The head of a pipetting instrument is raised by a vertical ball screw that hangs from this part. Datum: screw axis at the part's underside; y to the rear.

- Two bearings, 26 mm outside and 8 wide each, are clamped from above by a cap with M3 screws at (±14, ±14).
- Thrust: 1,000 N upwards, 1,600 N peak.
- Side plates at x ±73: M5 screws at y −20 and 78, z 10.
- Back plate below: M5 threads at x ±50, y 26.
- A 56.4 mm square motor hangs at y 66.8 and slides 2 mm towards the screw. Its plate takes M4 screws at x ±38, y 48.8 and 84.8.
- Front panel at y −32.5: M3 at x ±20 and −30, z 10.
- Underneath: bumpers, M4, (±53, −6); switch, M3, (−32, −15.5) and (−32, 3.5), its plug passing through a 12 mm hole between them.
- Cables pass upwards on both sides.
- The hood's rear sheet is at y 99.5. 200 a year.

The thrust bends this piece between the side plates. At the screw, the section in front of the motor is 68.3 mm deep less the 26 mm bore. With 20 mm thickness, 1,000 × 146 / 4 = 36,500 N mm gives about 13 MPa, and 21 MPa at the peak.

The bearing seat is 15.7 mm deep for a 16 mm pair. The bearings stand 0.3 mm proud, so the cap bears on them and not on the bridge. A 2 mm lip below carries the head's weight.

A notch 62 mm wide, open to the rear, takes the motor with 2.8 mm around it. That allows the 2 mm slide for slackening the belt. The two arms beside it carry the motor plate, and a 36 × 12 mm slot in each passes cables.

Milled from 6061 plate, it has its outline, bore and top holes machined directly. The edge threads are drilled in a jig.

The part in FreeCAD (millimetres):

```python
"""Top bridge."""

import math
import FreeCAD as App
import Part
from FreeCAD import Vector


def grid(xs, ys):
    return [(x, y) for x in xs for y in ys]


def row(count, pitch):
    return [(k - (count - 1) / 2) * pitch for k in range(count)]


def pair(offset):
    return [-offset, offset]


THREAD = {
    3: dict(pitch=0.5, core=2.5, clear=3.4, depth=8, bore=6.5),
    4: dict(pitch=0.7, core=3.3, clear=4.5, depth=10, bore=8),
    5: dict(pitch=0.8, core=4.2, clear=5.5, depth=13, bore=9.5),
}
POINT = 1 / math.tan(math.radians(59))  # length of a drill's point over its radius
LEAD_IN = 0.3
PANEL_T = 1.5
SIDE_X = 73
PANEL_Y = 60
LIFT_Y = 94
BRIDGE_FRONT = PANEL_Y + PANEL_T - LIFT_Y  # the bridges and the carriage are drawn about the lift screw
TOP_BRIDGE_T = 20
TOP_BRIDGE_REAR = 96
TOP_PANEL_SCREWS = grid(pair(20), [TOP_BRIDGE_T / 2])
BACK_Y = 115
BACK_T = 10
BACK_END_XS = pair(50)
BRIDGE_GRIP = 10
BACK_END_SCREWS = grid(BACK_END_XS, [BACK_Y + BACK_T / 2 - LIFT_Y])
TOP_BRIDGE_YS = (-20, 78)
CABLE_SLOT, CABLE_SLOTS = (36, 12), grid(pair(57), [52])
LIFT_RAIL = dict(height=16)
RAIL_SEAT = 1
CARRIAGE_T = 24
CARRIAGE_BACK = BACK_Y + RAIL_SEAT - LIFT_RAIL["height"] - LIFT_Y
CARRIAGE_MID = CARRIAGE_BACK - CARRIAGE_T / 2
LIFT_BEARING = (10, 26, 8)
BEARING_LIP, NIP = 2, 0.3  # a pair stands so proud of its seat, and the cap bears on the outer rings
LIFT_CAP_SCREWS = grid(pair(14), pair(14))
LIFT_BUMPERS, LIFT_HOME = grid(pair(53), [CARRIAGE_MID]), (-32, CARRIAGE_MID)
LIFT_CENTRES = 66.8
LIFT_PLATE_SCREWS = grid(pair(38), pair(18))
MOTOR_NOTCH = 62
POCKET_R = 6
SWITCH = dict(screws=19, plug=12)  # slotted optical home switch
FIXED_CLAMP_X = -30
UP, DOWN = Vector(0, 0, 1), Vector(0, 0, -1)
LEFT, RIGHT, FRONT = Vector(-1, 0, 0), Vector(1, 0, 0), Vector(0, -1, 0)


def facing(normal, x, y, z):
    """A place whose z axis is the outward normal of a face."""
    return App.Placement(Vector(x, y, z), App.Rotation(Vector(0, 0, 1), normal))


def placed(shape, places):
    return [shape.transformed(place.toMatrix()) for place in places]


def slot(length, width, x, y, height):
    """An upright slot along y, centred on (x, y)."""
    r, h = width / 2, (length - width) / 2
    a, b = Vector(x + r, y - h, 0), Vector(x + r, y + h, 0)
    c, d = Vector(x - r, y + h, 0), Vector(x - r, y - h, 0)
    wire = Part.Wire([
        Part.LineSegment(a, b).toShape(),
        Part.Arc(b, Vector(x, y + h + r, 0), c).toShape(),
        Part.LineSegment(c, d).toShape(),
        Part.Arc(d, Vector(x, y - h - r, 0), a).toShape(),
    ])
    return Part.Face(wire).extrude(Vector(0, 0, height))


def hole(*steps, lead_in=0, point=False):
    """A hole from z = 0 downward, as (diameter, depth) from its mouth."""
    parts, above = [], lead_in
    if lead_in:
        first = steps[0][0] / 2
        parts.append(Part.makeCone(first, first + lead_in, lead_in, Vector(0, 0, -lead_in)))
    for d, depth in steps:
        parts.append(Part.makeCylinder(d / 2, depth - above, Vector(0, 0, -depth)))
        above = depth
    if point:
        r = steps[-1][0] / 2
        parts.append(Part.makeCone(0, r, POINT * r, Vector(0, 0, -above - POINT * r)))
    return parts[0].multiFuse(parts[1:])


def tapped(d, run_out=3):
    thread = THREAD[d]
    depth = thread["depth"]
    return hole((d, depth), (thread["core"], depth + run_out * thread["pitch"]), point=True)


def counterbored(d, through, sink):
    return hole((THREAD[d]["bore"], sink), (THREAD[d]["clear"], through))


def bearing_seat(bearing, count, through, spare):
    return hole((bearing[1], count * bearing[2] + spare), (bearing[1] - 2 * BEARING_LIP, through), lead_in=LEAD_IN)


LIFT_SWITCH_SCREWS = [(LIFT_HOME[0], LIFT_HOME[1] + y) for y in row(2, SWITCH["screws"])]

notch, inner = MOTOR_NOTCH / 2, LIFT_CENTRES - MOTOR_NOTCH / 2
bridge = Part.makeBox(2 * SIDE_X, TOP_BRIDGE_REAR - BRIDGE_FRONT, TOP_BRIDGE_T, Vector(-SIDE_X, BRIDGE_FRONT, 0))

pocket = Part.makeBox(MOTOR_NOTCH, TOP_BRIDGE_REAR - inner, TOP_BRIDGE_T, Vector(-notch, inner, 0))
corners = [e for e in pocket.Edges
           if abs(e.CenterOfMass.y - inner) < 1e-4 and abs(e.CenterOfMass.z - TOP_BRIDGE_T / 2) < 1e-4]
bridge = bridge.cut(pocket.makeFillet(POCKET_R, corners))

cuts = [slot(*CABLE_SLOT, x, y, TOP_BRIDGE_T) for x, y in CABLE_SLOTS]
cuts.append(Part.makeCylinder(SWITCH["plug"] / 2, TOP_BRIDGE_T, Vector(*LIFT_HOME, 0)))

cuts += placed(bearing_seat(LIFT_BEARING, 2, TOP_BRIDGE_T, -NIP), [facing(UP, 0, 0, TOP_BRIDGE_T)])
cuts += placed(counterbored(5, TOP_BRIDGE_T, TOP_BRIDGE_T - BRIDGE_GRIP),
               [facing(UP, x, y, TOP_BRIDGE_T) for x, y in BACK_END_SCREWS])
cuts += placed(tapped(3),
               [facing(UP, x, y, TOP_BRIDGE_T) for x, y in LIFT_CAP_SCREWS]
               + [facing(DOWN, x, y, 0) for x, y in LIFT_SWITCH_SCREWS]
               + [facing(FRONT, x, BRIDGE_FRONT, z)
                  for x, z in [*TOP_PANEL_SCREWS, (FIXED_CLAMP_X, TOP_PANEL_SCREWS[0][1])]])
cuts += placed(tapped(4),
               [facing(UP, x, y + LIFT_CENTRES, TOP_BRIDGE_T) for x, y in LIFT_PLATE_SCREWS]
               + [facing(DOWN, x, y, 0) for x, y in LIFT_BUMPERS])
cuts += placed(tapped(5),
               [facing(LEFT, -SIDE_X, y, TOP_BRIDGE_T / 2) for y in TOP_BRIDGE_YS]
               + [facing(RIGHT, SIDE_X, y, TOP_BRIDGE_T / 2) for y in TOP_BRIDGE_YS])

for tool in cuts:
    bridge = bridge.cut(tool)

result = bridge.removeSplitter()
Part.show(result)
```
